- Fixes a swivelling cable outlet to a motor and is the bearing it turns in.
- Datum: the motor's seat, z = 0, on the swivel axis, upward positive.
- Seat: flat, 26.8 mm long, with four tapped M3 holes on a 19.8 mm square. A counterbore on the swivel axis, 20.2 mm across and 3.8 mm deep, takes the spigot's end and keeps the snap ring from opening. The next outlet's axis is 32 mm away. A 1 mm O-ring, 21 mm inside, seals this joint.
- Outlet: spigot 17.95 mm across, from z −3.3 to its shoulder at z 6.5, inserted from above. It carries a corrugated friction ring (z 0.6 to 3.2) and an O-ring (z 3.8 to 5.8).
- A snap ring of 1.6 mm wire on the spigot, centred at z −0.8, stops the outlet from lifting out.
- The friction ring slips at 2.8 Nm and must touch bare metal, for the earth bond.
- Coolant splash, IP65; 40,000 a year.

Screw holes, seal gland and bore lie within a few millimetres of each other. Zinc die casting fills such thin walls cleanly, and 40,000 a year suits a die. Only the 18 mm bore is machined. It stays unpainted, as does the sole, so the outlet is earthed through both.

The base is 26 mm square, which fits the seat and leaves 6 mm to its neighbour. It is 6.5 mm high, so the outlet's shoulder rests on top and the snap ring lies just under the sole.

The gland in the sole runs from 20.4 to 23.2 mm across and is 0.75 mm deep, which squeezes the 1 mm O-ring by a quarter. The corners are cut down to 5 mm for the screw heads.

The bore's upper edge is chamfered by about 0.5 mm, so the friction ring and O-ring slide in unharmed. At 2.8 Nm each screw sees 2800/(4 × 14) = 50 N.

The model, in CadQuery:

```python
"""Connector base."""

import math
import cadquery as cq

BASE_W, BASE_H, BASE_CORNER, BASE_HOLES, BASE_SEAT = 26, 6.5, 3, 19.8, 5
SWIVEL_D = 18
GLAND = (20.4, 23.2)
GLAND_DEPTH = 0.75
BORE_WAIST = 0.8
BASE_SCREWS = [(sx * BASE_HOLES / 2, sy * BASE_HOLES / 2) for sx, sy in ((1, 1), (-1, 1), (-1, -1), (1, -1))]


def revolved(points):
    """A half section (radius, z) revolved about z."""
    return cq.Workplane("XZ").polyline(points).close().revolve(360, (0, 0, 0), (0, 1, 0))


def rounded_square(side, radius):
    return cq.Sketch().rect(side, side).vertices().fillet(radius)


base = (
    cq.Workplane("XY")
    .placeSketch(rounded_square(BASE_W, BASE_CORNER))
    .extrude(BASE_H, taper=1.5)
    .faces(">Z")
    .edges()
    .fillet(1.4)
)

# the screw seats, their walls drafted 3 degrees and widening upwards
seat = BASE_HOLES / 2 - 3
draft = (BASE_H - BASE_SEAT) * math.tan(math.radians(3))
low = seat - 0.1 + draft
middle = (low + BASE_W) / 2
corner = (
    cq.Workplane("XY", origin=(middle, middle, BASE_SEAT))
    .placeSketch(rounded_square(BASE_W - low, 3.1 - draft))
    .extrude(BASE_H - BASE_SEAT, taper=-3)
)
for angle in (0, 90, 180, 270):
    base = base.cut(corner.rotate((0, 0, 0), (0, 0, 1), angle))

screw = cq.Solid.makeCone(1.6, 1.85, BASE_SEAT)
base = base.cut(cq.Workplane("XY").pushPoints(BASE_SCREWS).eachpoint(lambda loc: screw.moved(loc)))

bore, inner, outer = SWIVEL_D / 2, GLAND[0] / 2, GLAND[1] / 2
# the gland for the seat's O-ring; the swivel's bore, chamfered below for the wire ring and above for the other two rings
base = base.cut(revolved([(inner - 0.05, 0), (outer + 0.05, 0), (outer, GLAND_DEPTH), (inner, GLAND_DEPTH)]))
base = base.cut(revolved([(0, 0), (bore + 0.3, 0), (bore - 0.48, BORE_WAIST), (bore - 0.3, BASE_H - 1.4), (bore + 0.5, BASE_H), (0, BASE_H)]))
base = base.cut(cq.Workplane("XY").circle(bore).extrude(BASE_H))

result = base
```
